We need 160 covers a year for the couplings in a robot arm's wrist. At each coupling the neck is turned down to 73 mm across for the last 8.5 mm before its end face; behind that it is 76 mm, or 77 mm at the tool end. Halfway along this step sit eight M3 countersunk screws, sunk 0.3 mm, and a pin slot that is open toward the end face. Rain and dust must stay out of them, outdoors at -20 to 40 °C. At most of these couplings the next joint's housing, 80 mm across, turns past, 0.5 mm beyond the end face, and the cover must not touch it. Fitters have to uncover the screws with bare hands while the arm stays assembled.

An elastic ring in the step can cover the screws and the slot at once and needs no fastener of its own. I mould it in EPDM, for the weather, in a two-part mould.

Its bore is 71.2 mm, so on the 73 mm seat it is stretched by 2.5 percent and stays put. For service it is rolled forward, past the end face, onto the piece that follows. That is at most an 80 mm housing, a stretch of about 12 percent, which fingers can manage, and it can wait there while the screws are turned.

The ring is moulded 8.7 mm wide, within 0.1 mm, for a step of 8.5 mm. The stretch narrows it to 8.6 mm: one side rests against the step's shoulder, and the other reaches about 0.1 mm past the end face, which leaves about 0.4 mm to the turning housing. It has to reach that far because the pin slot runs right out to the end face: a ring of 8.3 mm would narrow to 8.2 mm and leave the slot's last 0.3 mm open to rain and dust. Where the neck is screwed to a joint's flange, which is 74 mm across and turns with it, the ring is squeezed against that flange by the 0.1 mm. As moulded it is 78 mm outside, a wall of 3.4 mm, thick enough to lie flat across the slot. The outer edges are rounded at 0.8 mm, so that they do not catch when the band is rolled.

The model, in OpenSCAD:

```openscad
// Small band.

$fn = 192;

BAND_STRETCH = 0.025;

neck_r = 38;
step_r = 36.5;
spigot = 8.5;
band_r = round(step_r * (1 - BAND_STRETCH) * 10) / 10;

outer_r = neck_r + 1;
top = 0.2;
blend = 0.8;

// Moulded 0.2 wider than its step: the stretch narrows it, and it must still close the pin slot at the end face
rotate_extrude()
    hull() {
        translate([band_r, -spigot])
            square([1, spigot + top]);
        for (z = [-spigot + blend, top - blend])
            translate([outer_r - blend, z])
                circle(r = blend, $fn = 48);
    }
```
